This bracket closes a servo motor's front, holds its bearing and bolts to the machine, which needs a 130 mm square flange, a pilot 110 h7, 3 high, and four M8 at 45° on a 145 circle. Behind the mounting face, a seal cover 88 across with a 54 spigot seats at 5, on four M4 with sealing rings under their heads, at 45° on a 76 circle; the bearing, 62 x 16, starts at 9, clamped from behind by a plate recessed 2 mm, with four M4 threads at 0° and a 2 mm pin at 22.5° on a 72 circle; the frame's lip, 123.99 js6, 8 long, with an O-ring in a groove round it, enters from the joint at 21, where four M5 cap screws at 60° on a 136 circle, with 1.6 washers, must stay below the mounting face. The bearing brings 1.9 kN across the axis and 490 N along it at 100 °C; keep water out. 20,000 a year.

Bearing and frame must share one axis, so the 62 H6 seat and the 124 H6 register are bored in one chucking. The body is die cast in A380, which pays at 20,000 a year.

The bearing's seat runs from 9 to 22.75 mm, so the bearing stands 2.25 mm out of it and the plate clamps the ring before it can touch the hub. A 4 mm lip in front takes the forward thrust: 490 N over its 62 mm rim is 0.6 MPa in shear. The load across presses the seat with 1,900 / (62 x 13.75) = 2.2 MPa.

Notches 8 mm deep take the M5 heads and washers, 6.6 mm together. A groove in the recess floor, outside the cover's screws, holds an O-ring.

The flange is 12 mm thick. An annular hollow, pockets in the lobes and eight dimples behind the flange thin the heavy places, so that the casting cools more evenly.

The part in CadQuery (millimetres):

```python
"""Front bracket."""

import math
import cadquery as cq

STOCK = 0.5  # on cast faces that are machined
DRAFT = 1  # outside faces of die castings
CORE_DRAFT = 3
LEAD_IN = 0.5
BREAK = 0.3
PITCH = {3: 0.5, 4: 0.7, 5: 0.8}
CLEARANCE = {3: 3.4, 4: 4.5, 5: 5.5}
POINT_ANGLE = 140  # of the drills
RUN_OUT = 2.5  # pitches of drilled hole under a thread
FLANGE = 130
FLANGE_CORNERS = 165
FLANGE_T = 12
PILOT_D = 110
PILOT_H = 3
MOUNT_CIRCLE = 145
MOUNT_HOLE = 9
DIAGONAL = 45
BODY = 127.5
FLAT = 83  # width of each side
RELIEF_R = 14
EDGE_R = 1.5
FRAME_DEPTH = 21
GROOVE_TO = 29.5
TIE_CIRCLE = 136
TIE_ANGLE = 60
NOTCH_W = 13.5
NOTCH_DEEP = 8
NOTCH_WALL = 2.2
LOBE_WALL, LOBE_LAND, LOBE_POCKET_R = 2.3, 1.7, 1.8  # round the brackets' pockets, which the frame's ends close
FLANGE_CORE_AT, FLANGE_CORE_D, FLANGE_CORE_DEEP = (60.2, 44.8), 5, 7  # a dimple behind the flange on each side of a bolt, clear of its M8 washer
REGISTER_D = 124
LIP_L = 8
RIB, RIB_END = 3.5, 12
RECESS_D = 90
RECESS_DEPTH = 5
COVER_CIRCLE = 76
COVER_THREAD, COVER_BOSS_D, COVER_BOSS_END = 8.5, 9, 18.5  # in the front bracket
COVER_SPIGOT_D = 54
CORD_ROOM_W, CORD_ROOM_DEEP = 2, 1.15
COVER_RING_BORE = 83  # the O-ring lies outside the screws
FRONT_OD = 62
FRONT_W = 16
FRONT_BEARING_DEPTH = 9
NIP = 0.25  # the retainer stops short of the hub, so that it clamps the front bearing
HUB_WALL = 4.5
RETAINER_RECESS = 2
RETAINER_CIRCLE, RETAINER_BOSS_D, RETAINER_SINK_D, RETAINER_SINK = 72, 8.4, 8.2, 2.5  # its own four screws lie under the seal cover
SPRING_PIN_ANGLE = 22.5
SPRING_PIN_HOLE = 2.6
HUB_END = FRONT_BEARING_DEPTH + FRONT_W - RETAINER_RECESS - NIP


def tan(degrees):
    return math.tan(math.radians(degrees))


def polar(radius, angle):
    return radius * math.cos(math.radians(angle)), radius * math.sin(math.radians(angle))


def bolt_circle(diameter, count, start):
    return [polar(diameter / 2, start + k * 360 / count) for k in range(count)]


def quartered(*places):
    """The places, and their copies at each quarter turn."""
    return [p for x, y in places for p in ((x, y), (-y, x), (-x, -y), (y, -x))]


def quarter_turns(tool):
    """The tool, and its copies at each quarter turn."""
    pair = tool.union(tool.rotate((0, 0, 0), (0, 0, 1), 180))
    return pair.union(pair.rotate((0, 0, 0), (0, 0, 1), 90))


def level(z):
    return cq.Workplane("XY", origin=(0, 0, z))


def revolved(points):
    """A half section revolved about z, from corners (r, z) or (r, z, fillet)."""
    corners = [p for k, p in enumerate(points) if p[:2] != points[k - 1][:2]]
    outline = [p[:2] for p in corners]
    half = cq.Sketch().polygon(outline + outline[:1])
    for r, z, radius in (p for p in corners if len(p) == 3):
        half = half.reset().vertices(cq.selectors.NearestToPointSelector((r, z, 0))).fillet(radius)
    return cq.Workplane("XZ").placeSketch(half.reset()).revolve(360, (0, 0, 0), (0, 1, 0))


def tapped_hole(size, depth):
    """A tapped hole down from z = 0, with the drilled hole under it."""
    r, core = size / 2, (size - PITCH[size]) / 2
    drilled = depth + RUN_OUT * PITCH[size]
    return revolved([(0, 0), (r, 0), (r, -depth), (core, -depth), (core, -drilled), (0, -drilled - core / tan(POINT_ANGLE / 2))])


def core_pins(places, z, diameter, height, draft=2):
    """Cored holes from the level z: up, or down if the height is negative."""
    return level(z).pushPoints(places).circle(diameter / 2).extrude(height, taper=draft)


MOUNT_HOLES = bolt_circle(MOUNT_CIRCLE, 4, DIAGONAL)
TIE_HOLES = bolt_circle(TIE_CIRCLE, 4, TIE_ANGLE)
COVER_HOLES = bolt_circle(COVER_CIRCLE, 4, DIAGONAL)
RETAINER_HOLES = bolt_circle(RETAINER_CIRCLE, 4, 0)
SPRING_PIN_AT = polar(RETAINER_CIRCLE / 2, SPRING_PIN_ANGLE)
FLANGE_CORES = quartered(FLANGE_CORE_AT, FLANGE_CORE_AT[::-1])


def body_outline():
    """The square body, its corners relieved for the mounting bolts."""
    inner = FLAT / 2 + 1
    return (
        cq.Sketch()
        .rect(BODY, FLAT)
        .rect(FLAT, BODY)
        .clean()
        .reset()
        .vertices(cq.selectors.BoxSelector((-inner, -inner, -1), (inner, inner, 1)))
        .fillet(RELIEF_R)
        .reset()
        .vertices(">X or <X or >Y or <Y")
        .fillet(EDGE_R)
        .reset()
    )


def lobe_pocket():
    """One in each lobe that has no screw: outside the O-ring, and clear of the frame's grooves."""
    near, far = GROOVE_TO + LOBE_LAND, FLAT / 2 - LOBE_WALL
    return (
        cq.Sketch()
        .push([(BODY / 2 - LOBE_WALL - BODY / 8, (near + far) / 2)])
        .rect(BODY / 4, far - near)
        .reset()
        .circle(REGISTER_D / 2 + LOBE_LAND, mode="s")
        .vertices()
        .fillet(LOBE_POCKET_R)
        .reset()
    )


FRONT_FACE = [(RECESS_D / 2 + BREAK, PILOT_H), (PILOT_D / 2 - LEAD_IN, PILOT_H), (PILOT_D / 2, PILOT_H - LEAD_IN), (PILOT_D / 2, 0), (FLANGE_CORNERS / 2 + 1, 0)]
FRONT_RECESS = [
    FRONT_FACE[0], (RECESS_D / 2, PILOT_H - BREAK), (RECESS_D / 2, -RECESS_DEPTH),
    (COVER_SPIGOT_D / 2 + BREAK, -RECESS_DEPTH), (COVER_SPIGOT_D / 2, -RECESS_DEPTH - BREAK), (COVER_SPIGOT_D / 2, -FRONT_BEARING_DEPTH),
]
FRONT_MOUTH = [  # a long lead-in for the O-ring, then the bore that centres it
    (REGISTER_D / 2 + LEAD_IN, -FRAME_DEPTH), (REGISTER_D / 2, 2.5 * LEAD_IN - FRAME_DEPTH), (REGISTER_D / 2, LIP_L + 0.5 - FRAME_DEPTH), (REGISTER_D / 2 - 2, LIP_L + 0.5 - FRAME_DEPTH),
]
FRONT_SEAT = [(FRONT_OD / 2 + LEAD_IN, -HUB_END), (FRONT_OD / 2, LEAD_IN - HUB_END), (FRONT_OD / 2, -FRONT_BEARING_DEPTH), FRONT_RECESS[-1]]
FRONT_HUB_R = (COVER_CIRCLE + COVER_BOSS_D) / 2 + 2  # takes in the bosses
FRONT_WALL = 3  # behind the mounting face


def front_bracket_casting():
    """Parted at the flange's back."""
    top, end, web = PILOT_H + STOCK, -HUB_END - STOCK, -FRONT_BEARING_DEPTH - STOCK
    hub, rim, joint = FRONT_OD / 2 + HUB_WALL, REGISTER_D / 2 - STOCK, -FRAME_DEPTH - STOCK
    flange = cq.Sketch().rect(FLANGE, FLANGE).circle(FLANGE_CORNERS / 2, mode="i").vertices().fillet(3).reset()
    casting = level(-FLANGE_T).placeSketch(flange).extrude(FLANGE_T + STOCK, taper=DRAFT)
    casting = casting.union(level(-FLANGE_T).placeSketch(body_outline()).extrude(-(FRAME_DEPTH - FLANGE_T + STOCK), taper=DRAFT))
    pilot = PILOT_D / 2 + STOCK
    casting = casting.union(revolved([(0, top), (pilot, top), (pilot + 0.2, STOCK, 0.8), (pilot + 2, STOCK), (FRONT_HUB_R, end), (0, end)]))
    # recess and bearing seat
    recess, lip, seat = RECESS_D / 2 - STOCK, COVER_SPIGOT_D / 2 - STOCK, FRONT_OD / 2 - STOCK
    casting = casting.cut(revolved([(0, top), (recess, top), (recess - 0.4, STOCK - RECESS_DEPTH, 1), (lip, STOCK - RECESS_DEPTH), (lip - 0.3, web), (seat - 0.6, web, 1), (seat, end), (0, end)]))
    # the room for the coil ends, less bosses and ribs
    room = revolved([(rim, end), (rim, joint), (rim - 0.5, -FRONT_WALL, 2), (recess + 4, -FRONT_WALL, 2), (recess + 3.6, web, 2), (hub + 0.6, web, 2), (hub, end)])
    for places, diameter, z in (
        (COVER_HOLES, COVER_BOSS_D, -COVER_BOSS_END), (RETAINER_HOLES, RETAINER_BOSS_D, end), ([SPRING_PIN_AT], SPRING_PIN_HOLE + 4, end),
        (TIE_HOLES, NOTCH_W + 1.5 * NOTCH_WALL, -NOTCH_DEEP - NOTCH_WALL),
    ):
        room = room.cut(core_pins(places, 0, diameter - 2 * z * tan(2), z))
    rib = level(0).rect(FLANGE, RIB + 1).extrude(-RIB_END, taper=2).faces("<Z").edges().fillet(1)
    room = room.cut(rib).cut(rib.rotate((0, 0, 0), (0, 0, 1), 90))
    casting = casting.cut(room)
    # notches for the frame screws
    notch = (
        level(STOCK)
        .pushPoints([(TIE_HOLES[0][0], TIE_HOLES[0][1] + NOTCH_W / 2)])
        .slot2D(2 * NOTCH_W, NOTCH_W, 90)
        .extrude(-(NOTCH_DEEP + STOCK), taper=CORE_DRAFT)
        .faces("<Z")
        .edges()
        .fillet(1)
    )
    casting = casting.cut(quarter_turns(notch))
    casting = casting.cut(core_pins(MOUNT_HOLES, STOCK, MOUNT_HOLE - BREAK, -(FLANGE_T + STOCK), 1.5))
    # what thins the lobes and the flange's corners from behind
    pocket = level(joint).placeSketch(lobe_pocket()).extrude(-FRONT_WALL - joint, taper=2)
    casting = casting.cut(quarter_turns(pocket))
    casting = casting.cut(core_pins(FLANGE_CORES, -FLANGE_T, FLANGE_CORE_D, FLANGE_CORE_DEEP, CORE_DRAFT))
    casting = casting.cut(core_pins(TIE_HOLES, joint, CLEARANCE[5] - BREAK, -NOTCH_DEEP - joint))
    casting = casting.cut(core_pins(RETAINER_HOLES, end, CLEARANCE[4] - STOCK, 12))
    return casting.cut(core_pins(COVER_HOLES, STOCK - RECESS_DEPTH, 3, -COVER_THREAD))


back = [(FRONT_FACE[-1][0], -FRAME_DEPTH), *FRONT_MOUTH, (FRONT_HUB_R, FRONT_MOUTH[-1][1]), (FRONT_HUB_R, -HUB_END)]
bracket = front_bracket_casting().intersect(revolved(FRONT_FACE + back + FRONT_SEAT + FRONT_RECESS[::-1]))
o_ring_groove = (
    level(-RECESS_DEPTH - CORD_ROOM_DEEP)
    .circle(COVER_RING_BORE / 2 + CORD_ROOM_W)
    .circle(COVER_RING_BORE / 2)
    .extrude(CORD_ROOM_DEEP)
)
bracket = bracket.cut(o_ring_groove)
for places, diameter in ((MOUNT_HOLES, MOUNT_HOLE), (TIE_HOLES, CLEARANCE[5]), ([SPRING_PIN_AT], SPRING_PIN_HOLE)):
    bracket = bracket.copyWorkplane(level(PILOT_H)).pushPoints(places).hole(diameter)
bracket = (
    bracket.copyWorkplane(level(-RECESS_DEPTH))
    .pushPoints(RETAINER_HOLES)
    .cboreHole(CLEARANCE[4], RETAINER_SINK_D, RETAINER_SINK)
)
cover_thread = tapped_hole(4, COVER_THREAD)
for x, y in COVER_HOLES:
    bracket = bracket.cut(cover_thread.translate((x, y, -RECESS_DEPTH)))

result = bracket
```
